- Pressure tube of an air cylinder with a 40 mm piston that carries a ring magnet.
- The piston is 20.2 mm long over its buffers and must travel 80 to 82 mm between two spigots. Each spigot is 39.9 mm across and enters the tube by 4.5 mm.
- Piston lip seals measure 41 mm free and go in from one end.
- Each end cover is held by four M6 screws on a 38 mm square about the axis, which enter by 17 mm in front and 14 mm behind.
- A bought magnetic switch clamps to a fin 2 mm thick and 5 mm high, anywhere along the top.
- Room, from the axis: machine bed 29 mm below, moving rods from 34 mm out on both sides.
- 12 bar in service, 18 bar proof. Washed daily outside.
- 500 needed yearly.

Travel fixes the length: 110 - 2 x 4.5 - 20.2 = 80.8 mm.

The magnet must be sensed through the wall, so the tube is aluminium. An extrusion in 6063-T6 gives the outline, the screw channels and the switch fin in one pass, and leaves only facing, boring, tapping and honing. Hard anodising protects the bore from the seals' wear.

The outline is 57 mm square, which leaves 0.5 mm over the bed. Its faces are crowned to a 200 mm radius, so water runs off. The M6 threads are 20 mm deep, more than either screw needs. Between thread and bore 3.9 mm of wall remains, and at 18 bar it sees 1.8 x 40 / (2 x 3.9) = 9 MPa.

Each mouth opens to 41.4 mm over a 30 degree lead, wider than the free seal lips, so these aren't cut on the way in.

The model, in build123d:

```python
"""Barrel."""

import math
from build123d import *

BORE = 40
HEIGHT = 58  # twice the axis's height over the machine's bed
EDGE = 0.3  # broken edge
LEAD = 0.5  # default of mouth(), which no hole here uses
TAP_DRILL = {3: 2.5, 6: 5, 8: 6.8, 10: 8.5}
BARREL_H = HEIGHT - 1  # stays clear of the machine's bed
BARREL_L, CROWN_R, CORNER_R = 110, 200, 7
BORE_LEAD, BORE_LEAD_ANGLE = 1.2, 30
TIE_M, TIE_PITCH = 6, 38  # ISO 15552 pattern of the 40 mm bore
TIE_DEPTH = 20
RAIL_T, RAIL_H, RAIL_ROOT_R, RAIL_TOP_R = 2, 5, 0.8, 0.6
TIES = [(y * TIE_PITCH / 2, z * TIE_PITCH / 2) for y, z in ((-1, 1), (1, 1), (1, -1), (-1, -1))]
CENTRE = [(0, 0)]


def half_section(*corners):
    """Half of a round piece's section about z, from (diameter, z) corners."""
    with BuildSketch(Plane.XZ) as section:
        Polygon(*[(d / 2, z) for d, z in corners], align=None)
    return section.sketch


def ahead(x, spots=CENTRE):
    """Places at (y, z) spots on a face at x that looks forward."""
    return [Location((x, y, z), (0, 90, 0)) for y, z in spots]


def behind(x, spots=CENTRE):
    """Places at (y, z) spots on a face at x that looks back."""
    return [Location((x, y, z), (0, -90, 0)) for y, z in spots]


def bore(places, *steps):
    """Cuts a stepped hole of (diameter, depth) corners into the face at each place."""
    floor = [(0, steps[-1][1])] if steps[-1][0] else []
    section = half_section((0, 0), *[(d, -depth) for d, depth in (*steps, *floor)])
    for place in places:
        revolve(place * section, Axis.Z.located(place), mode=Mode.SUBTRACT)


def mouth(d, lead=LEAD):
    return (d + 2 * lead, 0), (d, lead)


def barrel_outline():
    """A square with crowned faces and rounded corners."""
    behind_axis = CROWN_R - BARREL_H / 2
    corner = (math.sqrt(2 * CROWN_R**2 - behind_axis**2) - behind_axis) / 2
    corners = [(-corner, corner), (corner, corner), (corner, -corner), (-corner, -corner)]
    with BuildSketch(Plane.YZ) as outline:
        with BuildLine():
            for start, end in zip(corners, corners[1:] + corners[:1]):
                RadiusArc(start, end, CROWN_R)
        make_face()
        fillet(vertices(), CORNER_R)
    return outline.sketch


def barrel_section():
    """The extruded outline, with the sensor rail as a fin on top."""
    with BuildSketch(Plane.YZ) as section:
        add(Plane.YZ.to_local_coords(barrel_outline()))
        Rectangle(RAIL_T, BARREL_H / 2 + RAIL_H, align=(Align.CENTER, Align.MIN))
        fillet(vertices().group_by(Axis.Y)[-2], RAIL_ROOT_R)
        fillet(vertices().group_by(Axis.Y)[-1], RAIL_TOP_R)
    return section.sketch


with BuildPart() as barrel:
    extrude(barrel_section(), BARREL_L, dir=(1, 0, 0))
    flare = 2 * BORE_LEAD * math.tan(math.radians(BORE_LEAD_ANGLE))
    bore(ahead(BARREL_L) + behind(0), (BORE + flare, 0), (BORE, BORE_LEAD), (BORE, BARREL_L / 2))
    bore(ahead(BARREL_L, TIES) + behind(0, TIES), *mouth(TIE_M, EDGE), (TIE_M, TIE_DEPTH), (TAP_DRILL[TIE_M], TIE_DEPTH), (TAP_DRILL[TIE_M], BARREL_L / 2))

result = barrel.part
```
